- Drives a light belt to the spinning front of a toy rover. Copies that carry no belt serve as spacers on the same kind of axle.
- Datum: the axle's axis. Cross axle, 4.7 over the tips, arms 1.88, pushed through by hand.
- Along the axle, two of these sit side by side in 8.0 mm, between a beam and the axle's end.
- Around it, a connector leaves a radius of 4.8 mm for pulley and belt.
- Belt: round silicone, 1.5 thick, 23 free bore, to be stretched 10 to 20%. It beds 0.2 into a groove.
- Other pulley: 30.1 mm away; the belt's centre runs there at radius 5.75. It should turn slower than this one.
- Pull 0.5 N a strand, 254 rpm, dry.
- 400,000 a year.

Room decides the size. The groove's floor is at radius 2.9, so the belt's centre runs at 2.9 + 0.75 - 0.2 = 3.45 and its outside at 4.2, inside the 4.8 allowed.

The belt's path is π x (3.45 + 5.75) + 2 x 30.1 = 89 mm against a free length of 77, a stretch of 16%. The other shaft turns at 3.45 / 5.75 = 0.6 of this one's speed.

The rim stands 1 mm above the groove's floor. The width is 3.9, so two fit in 8.0 mm. The price of the small groove is a wall of only about 0.5 between it and the tips of the cross hole. With 0.5 N a strand the load is light, but pushing the axle in is to be tested.

There is no room for a relief slit, so the hole pinches two axle tips by just 0.02. That needs a mould that holds 0.01: with a plain mould's 0.1 the pulley would come out loose on its axle, or too tight for its thin wall. The part is moulded in acetal, with two split jaws forming the groove.

The model, in build123d:

```python
"""Small pulley."""

import math
from functools import cache
from build123d import *

BEAM_T = 7.8
THIN_T = 3.9
AXLE_D = 4.7
CROSS_D, CROSS_ARM, BAR_HOLE = 4.8, 1.96, 3  # over the tips, across an arm, round bore in the middle: all clear the axle, save at the two tips that SNUG pinches
SNUG = 0.02
RELIEF_W = 1.1
GRIP, LEAD = 2.9, 0.15  # a cross hole is straight for GRIP, then opens by LEAD a side
DRAFT = 0.6
SIDES = (-1, 1)  # below and above the middle of the width
BAND_D = 1.5
SMALL_GROOVE_R = 2.9


def outline(points):
    """A face through the points, taken counter-clockwise."""
    area = sum(x0 * y1 - x1 * y0 for (x0, y0), (x1, y1) in zip(points, [*points[1:], points[0]]))
    return Face(Wire.make_polygon(points if area > 0 else points[::-1]))


def drafted(face, root, tip, taper=DRAFT):
    """An outline at height root that narrows toward height tip: a rib from its root, a pocket from its mouth."""
    with BuildPart() as part:
        extrude(Plane.XY.offset(root) * face, abs(tip - root), dir=(0, 0, math.copysign(1, tip - root)), taper=taper)
    return part.part


def block(x0, x1, y0, y1, root, tip, taper=DRAFT):
    return drafted(outline([(x0, y0), (x1, y0), (x1, y1), (x0, y1)]), root, tip, taper)


@cache
def cross(d, arm, bore=0, pinch=0):
    """A cross d over its tips; the arm along y may be shorter, pinch over its tips."""
    with BuildSketch() as sketch:
        add([Circle(over / 2, mode=Mode.PRIVATE) & Rectangle(d + 1, arm, rotation=angle, mode=Mode.PRIVATE) for over, angle in ((d, 0), (pinch or d, 90))])
        if bore:
            Circle(bore / 2)
    return sketch.sketch.face()


@cache
def cross_socket(depth, grip=GRIP, tight=SNUG):
    """A cross hole from its floor at z = 0 to its mouth at depth, with a lead-in. Only the ends of the arm along y grip."""
    snug, mouth = (cross(CROSS_D + more, CROSS_ARM + more, BAR_HOLE + more, AXLE_D - tight + more) for more in (0, 2 * LEAD))
    with BuildPart() as part:
        extrude(snug, grip, dir=(0, 0, 1))
        loft([Pos(0, 0, grip) * snug, Pos(0, 0, depth) * mouth], ruled=True)
    return part.part


@cache
def cross_hole(thick, tight=SNUG):
    with BuildPart() as part:
        with Locations(Rot(0, 0, 0), Rot(180, 0, 0)):
            add(cross_socket(thick / 2 + 0.1, min(GRIP, thick / 2 - 0.5), tight))
    return part.part


def relief(x0, x1):
    """A slit along x through a cross hole, so that the two walls that grip can spring apart."""
    with BuildPart() as part:
        add([block(x0, x1, -RELIEF_W / 2, RELIEF_W / 2, 0, s * (BEAM_T / 2 + 1), -DRAFT) for s in SIDES])
    return part.part


groove_r = SMALL_GROOVE_R
rim_r = SMALL_GROOVE_R + 1

with BuildPart() as part:
    Cylinder(rim_r, THIN_T)
    with BuildSketch(Plane.XZ):
        with Locations((groove_r + BAND_D / 2 + 2, 0)):
            SlotCenterToCenter(4, BAND_D + 0.04)
    revolve(axis=Axis.Z, mode=Mode.SUBTRACT)
    add(cross_hole(THIN_T), mode=Mode.SUBTRACT)
    if groove_r > CROSS_D:
        add(relief(1.1 - groove_r, groove_r - 1.1), mode=Mode.SUBTRACT)

result = part.part
```
